Inside a robot's forearm tube a sleeved cable harness, 13 mm thick, twists by ±300° as the forearm rolls. Its wrist end must be held still just behind a motor, so that the twist stays in the free length and no pull reaches the plugs. The motor's flat end face is the datum, with its axis at the centre. Two M4 threads lie 33 mm from the axis on one side, 12 mm apart. Two sockets fill the area 28 x 44 mm about the centre, the 28 mm being toward the threads. The harness should be gripped about 60 mm from the face, its middle within 15 mm of the axis. A plastic liner begins 81 mm from the face. Allow for a pull of 50 N in any direction. 400 a year.

The harness needs a firm post beside it, rooted outside the sockets. A strip bent once does both jobs: a foot on the two threads and an upright that the harness is strapped to with cable ties.

The upright's face is 18 mm from the axis. That leaves 4 mm to the sockets, and a 13 mm harness lying against it has its middle about 11.5 mm off the axis, inside the limit.

It is 70 mm high, so a tie at 60 mm has 10 mm of bar beyond it, and the end stays 11 mm short of the liner. At 24 mm wide it gives the sleeve a broad back to lie on.

A pull of 50 N at 60 mm bends the 3 mm sheet with 3 N m: 3,000 / 36 = 83 MPa, easy for S235. The foot is 24 mm long with two 4.5 mm holes.

Along the bar plain edges would fall short, as only friction would keep the tie in place. A tie drawn to 80 N presses with at most 160 N on front and back, which at a friction of 0.15 holds 2 x 160 x 0.15 = 48 N of the 50 N, and less as the nylon relaxes; after 10 mm it would be off the end. So each edge of the upright has a notch 3 mm deep and 6 mm wide, centred 60 mm from the motor's face, for the tie to sit in. That leaves 18 mm of width where the bending is least.

The notches hold the tie, but by the same sum the harness could still slide through it at 48 N. So the harness also gets two turns of self-fusing rubber tape, about 1 mm thick in all, where the tie goes round it. At a friction of 0.5 that holds 2 x 160 x 0.5 = 160 N, and still 80 N when the tie has lost half its tension. The tape brings the harness's middle to about 10.5 mm off the axis. The model has only the bar, without the tape.

It is laser-cut, bent with a 3 mm inner radius, deburred so that it does not cut the ties, and zinc-plated.

CAD program (CadQuery, mm):

```python
"""Tie bar."""

import cadquery as cq

CLEAR = {3: 3.4, 4: 4.5, 5: 5.5, 6: 6.6, 8: 9, 10: 11, 12: 13.5, 16: 17.5, 20: 21, 24: 28}

TIE_BAR, TIE_SHEET, TIE_BACK, TIE_SCREWS = (24, 24, 70), 3, -18, [(-33, -6), (-33, 6)]  # foot, wide, long; holds the harness behind the motor
TIE_NOTCH = (60, 6, 3)  # height of its middle, width and depth; one in each edge keeps the cable tie from sliding along the bar


def angle_section(back, foot, high, t):
    """A sheet bent square, in the XZ plane, with its foot toward -X."""
    return cq.Workplane("XZ").polyline(
        [(back - foot, 0), (back, 0), (back, high), (back - t, high), (back - t, t), (back - foot, t)]
    ).close()


foot, wide, long = TIE_BAR
notch_up, notch_wide, notch_deep = TIE_NOTCH

bar = (
    angle_section(TIE_BACK, foot, long, TIE_SHEET)
    .extrude(wide / 2, both=True)
    .edges(cq.selectors.NearestToPointSelector((TIE_BACK, 0, 0)))
    .fillet(2 * TIE_SHEET)
    .edges(cq.selectors.NearestToPointSelector((TIE_BACK - TIE_SHEET, 0, TIE_SHEET)))
    .fillet(TIE_SHEET)
)
screws = cq.Workplane("XY").pushPoints(TIE_SCREWS).circle(CLEAR[4] / 2).extrude(TIE_SHEET)
notches = (
    cq.Workplane("YZ")
    .pushPoints([(-wide / 2, notch_up), (wide / 2, notch_up)])
    .rect(2 * notch_deep, notch_wide)
    .extrude(long, both=True)
)

result = bar.cut(screws).cut(notches)
```
